The lower half of a toy dog's chest, 100,000 a year and kept dry, carries its shoulders and waist. In mm from the waist centre (x left, y rearward, z up), the upper shell, 90 by 92, meets it at z 0, with screw bosses ending at (±24, −78, 4.8) and (±29, −15, 11.8); 27 hubs with 43.4 rings outside x ±32.2 turn on y −51, z 0, and their lugs, at x ±26.9 to ±29.1, 20 in radius and 30° either side of forward, must stop 40° down against 205 N. The rump, 0.5 behind, makes half a turn on an 18 spigot at y 0 to −8.7, whose 27 disc (y −2.8 to −6.8), with a lug 7 wide and 17 in radius, rides on a 4 sprung ball down to z −24; a gearbox ear bears at (5.5, −24.5, −16.7) with 26 N, a 1.2 board stands at y −25.4 on x ±29, z −6, and a 28 speaker faces down at (0, −53, −34.2).

Every neighbour lies on the seam or comes in from above or below, so I mould this in ABS with all features drawn along z: 2.2 mm walls, 1.05 mm behind the sunk panel in front, and 0.6° of draft. The hubs and the spigot get half bores of 27.3 and 18.3 mm, cut in thin ribs and the rear wall.

A 2 mm rib beside each hub bearing has its face at y −57.8, where the lug's corner would arrive after 40°. The lug's edge meets the rib's top, at z −16.9, a little sooner, after 90 − 30 − arctan(6.8 / 16.9) = 38°. So the leg stops 2° short of the 40° asked, with its knee still clear of the chest; a face at y −57.15 would give the full 40°. Held by the bearing's rib alone it would be too weak: the 205 N act 1.6 mm from that rib on about 5 mm of height, and 205 × 1.6 / (5 × 2² / 6) = 98 MPa, where ABS yields at about 40. So each stop rib runs into a 1.4 mm web at its inner edge, from x ±26.9 inward, running 20 mm rearward and from z −16.9 down to the floor. The stop then spans 2.7 mm between two walls, and the web takes 205 × 1.6 / 2.7 = 121 N. Spread over the lug's 2.2 mm, the load bends the stop with 121² × 2.2 / (2 × 205) = 79 N mm, which is 79 / (5 × 2² / 6) = 24 MPa, and the web, 17 mm high, with 121 × 17 / (1.4 × 20² / 6) = 22 MPa. Under the spigot, two ribs 4.4 mm apart guide ball and spring, a third at z −24 is the spring's seat, and an outer pair stops the lug.

The screw wells rise to meet the upper bosses, 4.8 mm past the seam in front and 11.8 mm behind. Slotted ribs hold the board's feet and run back into the rear wells. The gearbox ear gets its own screw post. The speaker sits in a round pocket over five slots. Where the wells break through the sloping skin, their edges are rounded to 0.5 mm.

The part in CadQuery (millimetres):

```python
"""Chest bottom."""

import math
import cadquery as cq

SHOULDER_Y = -51
LEG_STOP = 60
KNEE_STOP = 40  # the front legs stop 2 degrees short of this backward, before their knees meet the chest
WALL, RIB, DRAFT = 2.2, 1.4, 0.6
TALL_RIB, RIB_DRAFT = 1.2, 0.5  # a rib from the seam to the shell, at its free edge
LIP, REBATE_IN = 1.2, 1.02  # height of the lip; the rebate, from the skin
SEAT = LIP + 2  # screw heads bear so far below the heights in CHEST_SCREWS
WELL_BLEND = 0.5  # rounds the feather edge where a well breaks through a steep skin
BIG = (2.6, 8, 4.9, 2.1, 2.08, 2.9, 5.2, 5.5)
CHEST_FULL = (2.3, 3.2)
CHEST_BOTTOM = [(0, 45, -92, -48, 6), (11, 44.5, -91.5, -48, 5.5), (27, 39.5, -83, -51, 0), (39.5, 22, -74, -53, -21)]
WAIST_GAP = 0.5
CHEST_PANEL = (14, -10, -70, 1.15)  # sunk panel: half width, top, rear end, depth
CHEST_SCREWS = {(24, -78): 6, (-24, -78): 6, (29, -15): 13, (-29, -15): 13}
HUB_LUG = (90 - LEG_STOP, 20)
STOP_T, STOP_WEB = 2, 20  # the rib that stops a forced leg, and the length of the web at its inner edge
PLAY = 0.3  # on the diameter of moulded bearings
BULKHEAD_X, BULKHEAD_W = (29.6, 29.6 + TALL_RIB), 17.5
RING_X = 32.2
RING_D = 43.4
HUB_X = 26.9
HUB_D = 27
HUB_FLANGE_D = 33
WAIST_D = 18
WAIST_DISC_D = 27
WAIST_LUG = (7, 17)
WAIST_RIB = (7.2, 7.2 + TALL_RIB)
BALL_D = 4
DETENT_END = 24
SPEAKER_AT = (0, -53, -34.2)
MAIN_BOARD, MAIN_BOARD_Y = [(0, -9), (28, -9), (28, -6), (30, -6), (30, -9), (33, -9), (33, 18), (25, 28), (0, 28)], -24.8
MAIN_FEET = (29, 4)
MAIN_RIB_W = 8
MAIN_FEET_BACK = 7  # the lower ribs run back into the rear screw wells
BOARD_T = 1.2
GEARBOX_X = 5.5
GEARBOX_EAR = (26.5, -16.7, -13.7)
SPEAKER_D = 28  # outside diameter


def peg(at, z0, z1, d, draft=DRAFT):
    """A round feature along z: d across at z0, and narrower toward z1 (wider, with a negative draft)."""
    height, start, way = abs(z1 - z0), cq.Vector(*at, z0), cq.Vector(0, 0, z1 - z0)
    if not draft:
        return cq.Solid.makeCylinder(d / 2, height, start, way)
    return cq.Solid.makeCone(d / 2, d / 2 - height * math.tan(math.radians(draft)), height, start, way)


def rod(a, b, d):
    way = cq.Vector(*b) - cq.Vector(*a)
    return cq.Solid.makeCylinder(d / 2, way.Length, cq.Vector(*a), way)


def pad(xs, ys, z0, z1, draft=DRAFT):
    """A rib or pocket along z: xs by ys at z0, with draft toward z1."""
    width, depth = abs(xs[1] - xs[0]), abs(ys[1] - ys[0])
    slope = 2 * abs(z1 - z0) * math.tan(math.radians(draft))
    return (
        cq.Workplane("XY", origin=(sum(xs) / 2, sum(ys) / 2, z0))
        .rect(width, depth)
        .workplane(offset=z1 - z0)
        .rect(width - slope, depth - slope)
        .loft()
    )


def polar(r, angle, about=(0, 0)):
    return about[0] + r * math.cos(math.radians(angle)), about[1] + r * math.sin(math.radians(angle))


def spaced(rows, count):
    """count + 1 rows at even steps along a list of rows."""
    run = [0]
    for a, b in zip(rows, rows[1:]):
        run.append(run[-1] + math.dist(a, b))
    result = []
    for k in range(count + 1):
        s = run[-1] * k / count
        i = min(sum(r <= s for r in run), len(rows) - 1) - 1
        t = (s - run[i]) / (run[i + 1] - run[i])
        result.append([a + (b - a) * t for a, b in zip(rows[i], rows[i + 1])])
    return result


def eased(rows):
    """A cage with its corners cut until it is a smooth curve."""
    for _ in range(5):
        cuts = [[a + (b - a) * t for a, b in zip(p, q)] for p, q in zip(rows, rows[1:]) for t in (0.25, 0.75)]
        rows = [rows[0], *cuts[1:-1], rows[-1]]
    return rows


def oval(angle, fullness):
    c, s = math.cos(angle), math.sin(angle)
    k = (abs(c) ** fullness + abs(s) ** fullness) ** (-1 / fullness)
    return k * c, k * s


def surface(rings):
    """A smooth face through closed rings of points."""
    return cq.Face.makeSplineApprox([[*ring, ring[0]] for ring in rings], tol=0.03, minDeg=3, maxDeg=3)


def closed(faces):
    return cq.Solid.makeSolid(cq.Shell.makeShell(faces)).fix()


def dome(rings, tip, inset):
    """Lofts rings from the seam at z = 0 down to a tip; their heights count downward. inset: how far inside the skin it lies."""
    grid = []
    for i, ring in enumerate(rings):
        row = []
        for j, p in enumerate(ring):
            if i:
                up = (rings[i + 1][j] if i + 1 < len(rings) else tip) - rings[i - 1][j]
            else:
                up = cq.Vector(0, 0, 1)
            row.append(p - (ring[(j + 1) % len(ring)] - ring[j - 1]).cross(up).normalized() * inset)
        grid.append(row)
    grid.append([tip - cq.Vector(0, 0, inset)] * len(rings[0]))
    skin = surface([[cq.Vector(p.x, p.y, -p.z) for p in row] for row in grid])
    rim = [e for e in skin.Edges() if e.IsClosed() and e.Length() > 1]
    return closed([skin, cq.Face.makeFromWires(cq.Wire.assembleEdges(rim))])


def cup(cage, fullness, inset, steps=36):
    """A round shell's body from its cage."""
    high, _, _, mid, _ = cage[-1]
    rows = spaced(eased([*cage, (high, 0, mid, mid, mid)]), steps)[:-1]
    angles = [math.tau * (k + 0.5) / 64 + math.pi / 2 for k in range(64)]
    ovals = [oval(t, fullness[math.sin(t) > 0]) for t in angles]
    rings = [[cq.Vector(a * c, m + s * (hi - m if s > 0 else m - lo), h) for c, s in ovals] for h, a, lo, m, hi in rows]
    return cq.Workplane(obj=dome(rings, cq.Vector(0, mid, high), inset))


def behind(point, normal):
    """All that lies behind a plane."""
    return cq.Workplane(cq.Plane(origin=point, xDir=(1, 0, 0), normal=normal)).rect(600, 600).extrude(-300)


def one(body):
    """The largest solid that a boolean leaves."""
    return cq.Workplane(obj=max(body.solids().vals(), key=lambda s: s.Volume()))


def seam(body, height):
    """A body's face on the seam, drawn out to a height."""
    return body.faces(">Z").wires().toPending().extrude(height, combine=False)


def shell(skin, inside=()):
    """A lower half shell with the bosses and ribs inside it, and the rebate."""
    outer, room = skin(0), skin(WALL)
    outer = one(outer.cut(seam(skin(REBATE_IN), -LIP)))
    room = one(room.union(seam(room, 2 * LIP)))
    for feature in inside:
        room = room.cut(feature)
    return one(outer.cut(room.solids()))


def depth_below(body, at):
    """How far a body reaches down below a point of the seam."""
    line = cq.Edge.makeLine(cq.Vector(*at, -1), cq.Vector(*at, -60))
    return -min(v.Z for v in line.intersect(body.val()).Vertices())


def post(at, z0, z1):
    """A screw boss with its free end at z0."""
    return peg(at, z0, z1, BIG[6], -DRAFT)


def pilot(room, at, z0):
    """A boss's hole, cored down to the wall."""
    reach = min(depth_below(room, polar(1.2, a, at)) for a in (0, 90, 180, 270))
    return peg(at, z0 + 0.01, z0 - min(reach + z0, 10 * BIG[4]), BIG[4])


def well(at, rise=0):
    """The tube round a screw in a lower half."""
    return peg(at, rise + 1, -70, BIG[7] + 2 * RIB, -DRAFT)


def well_tops(screws):
    """The ends of the wells that rise past the seam."""
    return [peg(at, rise - LIP, -LIP - 1, BIG[7] + 2 * RIB - 0.1, -DRAFT) for at, rise in screws.items() if rise]


def well_holes(screws):
    return [hole for at, rise in screws.items() for hole in (peg(at, rise - SEAT, -70, BIG[7], -DRAFT), peg(at, rise, rise - SEAT - 1, BIG[5], 0))]


def well_mouths(part, places):
    """The edges where the wells break through the skin of a lower half."""
    rims = [(e, e.startPoint()) for e in part.edges().vals() if e.IsClosed()]
    return [min((r for r in rims if math.dist((r[1].x, r[1].y), at) < BIG[7]), key=lambda r: r[1].z)[0] for at in places]


def wall(xs, ys):
    """A rib from the seam to the shell."""
    return pad(xs, ys, LIP + 0.5, -60, -RIB_DRAFT)


def chest_skin(inset):
    waist_side = behind((0, -(WAIST_GAP / 2 + inset), 0), (0, 1, -math.tan(math.radians(DRAFT))))
    return one(cup(CHEST_BOTTOM, CHEST_FULL, inset).intersect(waist_side))


def bulkheads(y, stop=LEG_STOP):
    """The walls that the leg hubs turn in, each with the rib that stops a forced leg and the web that holds its inner edge."""
    walls = [wall((s * BULKHEAD_X[0], s * BULKHEAD_X[1]), (y - BULKHEAD_W, y + BULKHEAD_W)) for s in (1, -1)]
    face = y + 0.05 - HUB_LUG[1] * math.sin(math.radians(LEG_STOP - stop))
    ribs = [((HUB_X - 0.5, BULKHEAD_X[0] + 0.5), (face, face + STOP_T)), ((HUB_X - RIB, HUB_X), (face + 0.5, face + 0.5 + STOP_WEB))]  # the stop runs into its web
    return walls + [pad((s * a, s * b), ys, -(HUB_FLANGE_D / 2 + 0.4), -60, -DRAFT) for (a, b), ys in ribs for s in (1, -1)]


def ring_notches(y, reach=55):
    return [rod((s * (RING_X - 0.15), y, 0), (s * reach, y, 0), RING_D + 0.8) for s in (1, -1)]


def leg_bores(y):
    return [*ring_notches(y), *(rod((s * (HUB_X + 1), y, 0), (s * (RING_X + 1), y, 0), HUB_D + PLAY) for s in (1, -1))]


def waist_rib():
    """The second bearing of the waist, in the chest."""
    return wall((-WAIST_LUG[1], WAIST_LUG[1]), [-y for y in WAIST_RIB])


def waist_stops():
    """In the lower chest: the two stops of the waist, and the upright pocket of its detent with the spring's seat."""
    across, half = (-WAIST_RIB[0] - 0.5, -1.5), BALL_D / 2 + 0.2
    ribs = [(WAIST_DISC_D / 2 + 1, -WAIST_LUG[0] / 2 - 0.05), (half, -WAIST_DISC_D / 2 - 0.1)]
    return [*(pad((s * x, s * (x + TALL_RIB)), across, z, -60, -RIB_DRAFT) for x, z in ribs for s in (1, -1)), pad((-TALL_RIB / 2, TALL_RIB / 2), across, -DETENT_END, -60, -RIB_DRAFT)]


def board_ribs(x, edge, end, back):
    """Two ribs across the main board, from their free edge to end; they reach so far back from its middle."""
    middle = MAIN_BOARD_Y - BOARD_T / 2
    return [pad((s * x - RIB / 2, s * x + RIB / 2), (middle - MAIN_RIB_W / 2, middle + back), edge, end, -RIB_DRAFT) for s in (1, -1)]


def board_slots(x, floor, edge):
    """The slots in them, with their lead-ins."""
    middle, half = MAIN_BOARD_Y - BOARD_T / 2, BOARD_T / 2 + 0.08
    flank = [(half, floor), (half + 0.1, edge - 0.7), (half + 0.7, edge + 0.1)]
    outline = [(middle + y, z) for y, z in [*flank, *((-y, z) for y, z in flank[::-1])]]
    return [cq.Workplane("YZ", origin=(s * x - 1.5, 0, 0)).polyline(outline).close().extrude(3) for s in (1, -1)]


def waist_bore():
    return rod((0, 1, 0), (0, -WAIST_RIB[1] - 1, 0), WAIST_D + PLAY)


def gearbox_post(y):
    return GEARBOX_X, y + GEARBOX_EAR[0]


(*at, seat), mount = SPEAKER_AT, gearbox_post(SHOULDER_Y)
half, top, rear, deep = CHEST_PANEL
panel = (
    cq.Workplane("XZ", origin=(0, rear, 0))
    .polyline([(-half, top), (-half - 2, -50), (half + 2, -50), (half, top)])
    .close()
    .extrude(30)
    .edges("|Y")
    .fillet(4)
)

inside = [*(well(p, rise) for p, rise in CHEST_SCREWS.items()), post(mount, GEARBOX_EAR[1], -50), peg(at, seat + 2, -50, SPEAKER_D + 0.3 + 2 * RIB, -DRAFT)]
chest = shell(chest_skin, [*inside, *bulkheads(SHOULDER_Y, KNEE_STOP), waist_rib(), *waist_stops()])

middle_skin = chest_skin(WALL / 2)
rib_room = middle_skin.union(seam(middle_skin, 20))
for top_end in well_tops(CHEST_SCREWS):
    chest = chest.union(top_end)
for rib in board_ribs(*MAIN_FEET, -50, MAIN_FEET_BACK):
    chest = chest.union(one(rib.intersect(rib_room)))
for slot in board_slots(MAIN_FEET[0], MAIN_BOARD[2][1], MAIN_FEET[1]):
    chest = chest.cut(slot)
for bore in [*leg_bores(SHOULDER_Y), waist_bore(), *well_holes(CHEST_SCREWS), pilot(chest_skin(WALL), mount, GEARBOX_EAR[1])]:
    chest = chest.cut(bore)
chest = chest.newObject(well_mouths(chest, CHEST_SCREWS)).fillet(WELL_BLEND)

chest = chest.cut(peg(at, seat, seat + 3, SPEAKER_D + 0.3, -DRAFT))
chest = chest.cut(one(cq.Workplane(obj=peg(at, seat + 1, -50, SPEAKER_D - 3)).intersect(chest_skin(WALL - 0.1))))
for k, length in ((-2, 12), (-1, 18), (0, 20), (1, 18), (2, 12)):  # the speaker's grille
    chest = chest.cut(cq.Workplane("XY", origin=(at[0], at[1] + 4 * k, seat)).slot2D(length, 2).extrude(-10))
chest = chest.cut(panel.cut(chest_skin(deep)))

result = chest
```
